The brush roller of a vacuum robot is driven by a small DC motor through two spur stages. This is the pinion on the motor's shaft. All heights run from the motor's mounting face.

- Shaft: 2.3 mm, knurled, ending at 14.6 mm.
- Mating wheel: nylon, 46 teeth, module 0.7, 20 degrees, shifted in by 0.3 module; toothed from 11.2 to 14.5 mm; its axis is 21.0 mm from the shaft.
- Gearbox cover: its inner face is at 15 mm.

It runs at 9,000 rpm and takes up to 20 mN m when hair jams the roller. The teeth are greased once, for life. Quantity: 300,000 a year.

The centre distance leaves 2 × 21.0 / 0.7 - 46 = 14 teeth. So few teeth would be undercut if drawn to standard, and the wheel is already shifted in by 0.3 module, so I shift the pinion out by the same amount. That thickens its roots and keeps the 21.0 mm.

A jam puts 0.020 / 0.0049 = 4 N on the teeth, roughly 7 MPa over the wheel's 3.3 mm face, so strength decides little. Noise and wear at 9,000 rpm decide more. I use acetal, a good partner for the nylon wheel, and injection-mould it.

The pinion is 3.8 mm long. Placed from 10.9 to 14.7 mm it covers the wheel's whole face with a little to spare at each end, and stays 0.3 mm off the cover. The bore is 2.24 mm, so it is pressed on with 0.06 mm of interference and the knurl bites. A 0.3 mm chamfer starts it straight.

The part in CadQuery (millimetres):

```python
"""Roller pinion. Origin in its chamfered end, which faces the motor, 10.9 mm from the motor's mounting face; z points away from the motor."""

import math
import cadquery as cq

TIGHT = 0.06  # interference of the pinion on its knurled shaft
ROLLER_PINION = (14, 0.7)
SHIFT = 0.3
BACKLASH = 0.16


def polar(r, angle):
    return r * math.cos(math.radians(angle)), r * math.sin(math.radians(angle))


def teeth(gear):
    """Involute teeth of 20 degrees, one on +x. Pinions are shifted out and their wheels in."""
    count, module = gear
    shift, press = SHIFT if count < 17 else -SHIFT, math.radians(20)
    pitch = count * module / 2
    base, tip, root = pitch * math.cos(press), pitch + module * (1 + shift), pitch - module * (1.25 - shift)
    involute = lambda a: math.tan(a) - a
    half = lambda r: math.degrees((math.pi / 2 + 2 * shift * math.tan(press) - BACKLASH / 2) / count + involute(press) - involute(math.acos(min(base / r, 1))))
    low = max(base, root + 0.2 * module)
    middle = low + 0.45 * (tip - low)

    outline = cq.Workplane("XY").moveTo(*polar(root, -half(low)))
    for k in range(count):
        turn = 360 * k / count
        if k:
            outline = outline.lineTo(*polar(root, turn - half(low)))
        outline = (
            outline.lineTo(*polar(low, turn - half(low)))
            .threePointArc(polar(middle, turn - half(middle)), polar(tip, turn - half(tip)))
            .lineTo(*polar(tip, turn + half(tip)))
            .threePointArc(polar(middle, turn + half(middle)), polar(low, turn + half(low)))
            .lineTo(*polar(root, turn + half(low)))
        )
    return outline.close()


def motor_pinion(size, long, shaft):
    return (
        teeth(size)
        .extrude(long)
        .faces(">Z")
        .workplane(origin=(0, 0, 0))
        .hole(shaft - TIGHT)
        .edges(cq.selectors.NearestToPointSelector((0, 0, 0)))
        .chamfer(0.3)
    )


result = motor_pinion(ROLLER_PINION, 3.8, 2.3)
```
